An area sensor looks across the bay into which a guided vehicle drives. It sits where the vehicle or a foot can knock it, so it needs a shield.

- The sensor bar is 610 mm long, 35.9 mm thick and 41 mm high. Two M5 holes run through its thickness, 440 mm apart and 13 mm below its top.
- It is held on a vertical steel face with two M5 threads. These are the datum, and the same screws must hold the shield.
- The lowest 12 mm of the bar must stay free for its beams, and 30 mm at each end for the lead.
- Nothing but the screw heads may stand more than 50 mm out from the face.
- It should be easily seen. 40 a year.

The shield has to cover the bar's top and front and share its screws. A channel with its opening downward does both. I saw it from aluminium channel in 6063-T6, 42 mm wide, 32 mm high and 3 mm thick, and paint it orange.

As extruded, the channel is 36 mm wide inside, which would leave the bar only 0.1 mm. Paint of some 0.07 mm on each flange takes that up, and extruded channel varies by more, so the bar might not go in. I therefore open the inside to 36.4 mm, by milling 0.2 mm off each flange before painting; painted, it leaves the bar about 0.36 mm, and the flanges are still 2.8 mm thick. The 5.5 mm screw holes go through both flanges, 440 mm apart and 18 mm below the back's outside. That leaves 2 mm of air above the bar, so a knock from above meets the channel first.

The flanges end 14 mm above the bar's lower edge, and the beams pass below them. At 540 mm long the channel leaves 35 mm of the bar free at each end. It stands 42 mm out from the face.

The model, in CadQuery:

```python
"""Bay sensor guard, drawn upside down: its back lies on z = 0 and it opens upward. Either flange may lie toward the steel face."""

import cadquery as cq

CLEAR = {3: 3.4, 4: 4.5, 5: 5.5, 6: 6.6, 8: 9, 10: 11, 12: 13.5, 16: 17.5, 20: 22, 24: 25}
BAY_SCREW_Y = (-220, 220)
BAY_GUARD = (42, 32, 3, 540)
BAY_GUARD_INSIDE = 36.4  # milled: the bar is 35.9 thick, and both flanges are painted

width, height, wall, length = BAY_GUARD

# The back on z = 0, the length along x.
piece = (
    cq.Workplane("XY")
    .box(length, width, height, centered=(True, True, False))
    .cut(
        cq.Workplane("XY", origin=(0, 0, wall))
        .box(length, BAY_GUARD_INSIDE, height - wall, centered=(True, True, False))
    )
    .copyWorkplane(cq.Workplane("XZ", origin=(0, -width / 2, 0)))
    .pushPoints([(x, 18) for x in BAY_SCREW_Y])
    .hole(CLEAR[5], width)
)

result = piece
```
